A small camera sits in the nose of a quadcopter between two side cheeks. This is the right one. Datum: the camera's tilt axis at the cheek's inner face, in mm.

- Camera: 19 wide, M2 thread 4 deep in its side. It is clamped by an M2x6 screw over a 0.5 mm spring washer, and friction holds the tilt.
- The lens reaches 13.5 ahead when level and should be shielded in a crash.
- Below: a flat seat 14.35 under the axis, with an M3 screw from beneath that reaches 3 in.
- Above: a plate 2.5 thick rests 10.65 over the axis, its front edge 6.5 ahead, with an M3 screw that reaches 3.5 in.
- Both M3 screws stand 2.7 ahead of the axis and 3.1 outward.
- A cross bar is fixed by an M2.5x10 screw, 11.5 ahead and 11 below, with 4 of thread in the bar.
- Room outward: 8.
- 20,000 a year.

Two threads, a curved guard and a thin web in one small piece suit die casting in A380 at 20,000 a year. The inner face is the die's parting. The outside leans in by 2°, and the window and recess open outward by 4°.

The cheek is 6 thick where the M3 and M2.5 screws need it. Round the tilt axis it is recessed to a 3 mm web, so the M2x6 screw, over its washer, still has 2.5 of thread in the camera.

The lower seat is a foot about 3 thick with open space above, where the screw ends. Both seats are cast 0.5 proud and milled square, since they set the camera's height. The upper thread is 4.4 deep.

The front edge bows out about 19 ahead of the axis, over 5 beyond the level lens, so a blunt knock meets the cheek first. A window behind it saves weight. There is a second M2 hole 3.2 behind the axis.

The part in build123d (millimetres):

```python
"""Right cheek."""

import math
from build123d import *

PLATE = 2.5
ARM = 6
BAY = 25
BUTTON_HEAD = 1.65
Z_BOTTOM = BUTTON_HEAD  # the craft rests on the heads of its screws
Z_ARM = Z_BOTTOM + PLATE
Z_DECK = Z_ARM + ARM
Z_BAY = Z_DECK + PLATE
Z_TOP = Z_BAY + BAY
Z_PAD = Z_TOP + PLATE
M25_CLEAR = 2.7
M2_CLEAR = 2.2
CHEEK_POST = (12.6, 74.2)
CAMERA_WIDE = 19  # standard micro camera, an M2 brass insert in each side
CHEEK_X, CHEEK, CHEEK_WEB = CAMERA_WIDE / 2, 6, 3
CAMERA_AT, CAMERA_SPARE_AT = (71.5, 27), (68.3, 28)
BAR_AT = (83, 16)
CHEEK_FOOT, CHEEK_THREAD = 3, 4.4
CHEEK_DRAFT, CHEEK_CORE_DRAFT, CHEEK_STOCK, CHEEK_SEAT_Y = 2, 4, 0.5, 79.6  # die cast; the foot and the top seat are milled square
Z_SOLE, Z_CROWN = Z_BAY - CHEEK_STOCK, Z_TOP + CHEEK_STOCK
CHEEK_OUTLINE = [(70, Z_SOLE, 0.8), (86.8, Z_SOLE, 3.2), (86.8, 17.5, 3), (89, 20.5, 6), (91.2, 27, 8), (89, 33.5, 8), (83.5, Z_PAD, 2),
                 (78.8, Z_PAD, 0.8), (78.8, Z_CROWN, 0.8), (69.5, Z_CROWN, 1), (69.5, 32.3, 2), (64.5, 29.5, 2.5), (67.5, 24, 4), (73, 22, 5),
                 (77.8, 19.3, 1.2), (77.8, Z_BAY + CHEEK_FOOT + 0.2, 1.2), (70, Z_BAY + CHEEK_FOOT + 0.2, 0.8)]
CHEEK_WINDOW = [(77.6, 34, 2.5), (85, 33.2, 3.5), (87.3, 25.5, 5), (82.5, 20, 2), (76, 25, 4)]
CHEEK_RECESS = [(58, 42), (67, 42), (71.3, 31, 1.6), (77, 31, 2), (80, 35.8, 3), (97, 35.8), (97, 19.6), (80.3, 19.6, 2), (76, 17.5, 2), (58, 17.5)]
LOW = (Align.CENTER, Align.CENTER, Align.MIN)


def outline(corners):
    """A face from its corners, each (x, y) or (x, y, radius)."""
    spots, bends = [Vector(c[0], c[1]) for c in corners], []
    for k, corner in enumerate(corners):
        here, radius = spots[k], corner[2] if len(corner) > 2 else 0
        back, on = (spots[k - 1] - here).normalized(), (spots[(k + 1) % len(spots)] - here).normalized()
        half = math.radians(back.get_angle(on)) / 2
        if radius:
            run = radius / math.tan(half)
            bends.append((here + back * run, here + (back + on).normalized() * (radius / math.sin(half) - radius), here + on * run))
        else:
            bends.append((here,))
    edges = []
    for bend, following in zip(bends, bends[1:] + bends[:1]):
        if len(bend) == 3:
            edges.append(Edge.make_three_point_arc(*bend))
        edges.append(Edge.make_line(bend[-1], following[0]))
    face = Face(Wire(edges))
    return face if face.normal_at().Z > 0 else -face


def inset(corners, by):
    """The corners of an outline whose edges lie this far further in."""
    spots = [Vector(c[0], c[1]) for c in corners]
    sense, moved = math.copysign(1, sum(a.cross(b).Z for a, b in zip(spots, spots[1:] + spots[:1]))), []
    for k, (_, _, *radius) in enumerate(corners):
        back, on = (spots[k] - spots[k - 1]).normalized(), (spots[(k + 1) % len(spots)] - spots[k]).normalized()
        at = spots[k] + Vector(0, 0, sense).cross(back + on) * (by / (1 + back.dot(on)))
        moved.append((at.X, at.Y, *(r - by * sense * math.copysign(1, back.cross(on).Z) for r in radius)))
    return moved


def drafted(corners, plane, high, angle):
    """A prism on a plane whose walls lean in by the angle."""
    top = inset(corners, abs(high) * math.tan(math.radians(angle)))
    return Solid.make_loft([(plane.offset(z) * outline(c)).outer_wire() for z, c in ((0, corners), (high, top))], ruled=True)


def blind(d, thread, depth, pitch):
    """The profile of a tapped blind hole from its mouth to the drill's point, as (radius, depth)."""
    core = (d - pitch) / 2
    return [(d / 2, 0), (d / 2, thread), (core, thread), (core, depth), (0, depth + 0.6 * core)]


def cheek_casting(side):
    """In the craft's own y and z; x = 0 is the face toward the camera, and the die's parting."""
    with BuildPart() as part:
        add(drafted(CHEEK_OUTLINE, Plane.YZ, side * CHEEK, CHEEK_DRAFT))
        add(drafted(CHEEK_WINDOW, Plane.YZ, side * CHEEK, -CHEEK_CORE_DRAFT), mode=Mode.SUBTRACT)
        add(drafted(CHEEK_RECESS, Plane.YZ.offset(side * CHEEK_WEB), side * CHEEK, -CHEEK_CORE_DRAFT), mode=Mode.SUBTRACT)
    return part.part


side = 1

x = side * (CHEEK_POST[0] - CHEEK_X)
with BuildPart() as part:
    add(cheek_casting(side))
    with BuildSketch(Plane.YZ):
        with Locations((CHEEK_SEAT_Y, Z_TOP)):
            Rectangle(BAY, BAY, align=(Align.MAX, Align.MIN))
        with Locations((CHEEK_SEAT_Y, Z_BAY)):
            Rectangle(BAY, BAY, align=(Align.CENTER, Align.MAX))
        with Locations(CAMERA_AT, CAMERA_SPARE_AT):
            Circle(M2_CLEAR / 2)
        with Locations(BAR_AT):
            Circle(M25_CLEAR / 2)
    extrude(amount=side * CHEEK, mode=Mode.SUBTRACT)
    with Locations((x, CHEEK_POST[1], Z_BAY)):
        Cylinder(1.5, CHEEK_FOOT + 0.5, align=LOW, mode=Mode.SUBTRACT)
    with BuildSketch(Plane.XZ.shift_origin((0, 0, Z_TOP)).offset(-CHEEK_POST[1])):
        with Locations((x, 0)):
            add(outline([(0, 0)] + [(r, -z) for r, z in blind(3, CHEEK_THREAD, CHEEK_THREAD + 0.8, 0.5)]))
    revolve(axis=Axis((x, CHEEK_POST[1], 0), (0, 0, 1)), mode=Mode.SUBTRACT)

result = part.part
```
